Water passes from a robot's tank into its removable mop plate through one small nozzle. We need the seal between them, 50,000 a year.

Datum: the nozzle's axis and the flat top of the plate's water channel. That top is a strip 8 mm wide, centred on the axis, with a 4.3 mm hole for the nozzle; the seal stays on it when the plate comes off. With the plate in place, the tank's flat underside is 1.5 mm above. The nozzle is 4 mm in diameter and reaches 1.1 mm into the hole. A locating peg's hole begins 5 mm from the axis.

Pressure is at most 0.1 bar. Only magnets hold the plate up, so the seal must not push it away, and it has to recover after weeks under compression. Users take the plate off after every wash.

The gap is 1.5 mm and only magnets close it, so the seal must be soft. I cut a plain ring from 2 mm closed-cell sponge: it is squeezed by a quarter, and closed cells do not soak up water.

The ring is 8 mm outside, the full width of the strip, and stays clear of the peg's hole. The 4 mm inside fits the nozzle closely, so little water can stand around it. That leaves 2 mm of sealing width against the tank, and 1.85 mm on the strip, round its 4.3 mm hole.

Its area is π/4 × (8² - 4²) = 38 mm². A soft sponge squeezed by a quarter gives back something like 0.04 N/mm², so it pushes the plate with about 1.5 N. That figure depends on the grade and has to be tested, as does its recovery after long compression.

A flat ring needs only a cutting die, and it is glued to the strip.

The model, in build123d:

```python
"""Nozzle seal."""

import math
from build123d import *

DRAFT = 0.6


def disc(d, at=(0, 0)):
    return Face(Wire.make_circle(d / 2, Plane(origin=(*at, 0))))


def ring(outer, inner, at=(0, 0)):
    return disc(outer, at) - disc(inner, at)


def prism(sketch, z0, z1, draft=DRAFT, on=Plane.XY):
    """The sketch extruded from z0 to z1, its sides leaning in on the way by the draft."""
    solids = []
    for face in sketch.faces():
        solid = Solid.extrude(face.moved(Location((0, 0, z0))), (0, 0, z1 - z0))
        if draft:
            sides = [f for f in solid.faces() if abs(f.normal_at().Z) < 0.5]
            solid = solid.draft(sides, Plane(origin=(0, 0, z0), z_dir=(0, 0, math.copysign(1, z1 - z0))), draft)
        solids.append(solid.moved(on.location))
    return solids[0] if len(solids) == 1 else Compound(solids)


def pad(sketches, z0, z1, draft=DRAFT, on=Plane.XY, mode=Mode.ADD):
    add([prism(s, z0, z1, draft, on) for s in (sketches if isinstance(sketches, list) else [sketches])], mode=mode)


with BuildPart() as seal:
    pad(ring(8, 4), 0, 2, 0)

result = seal.part
```
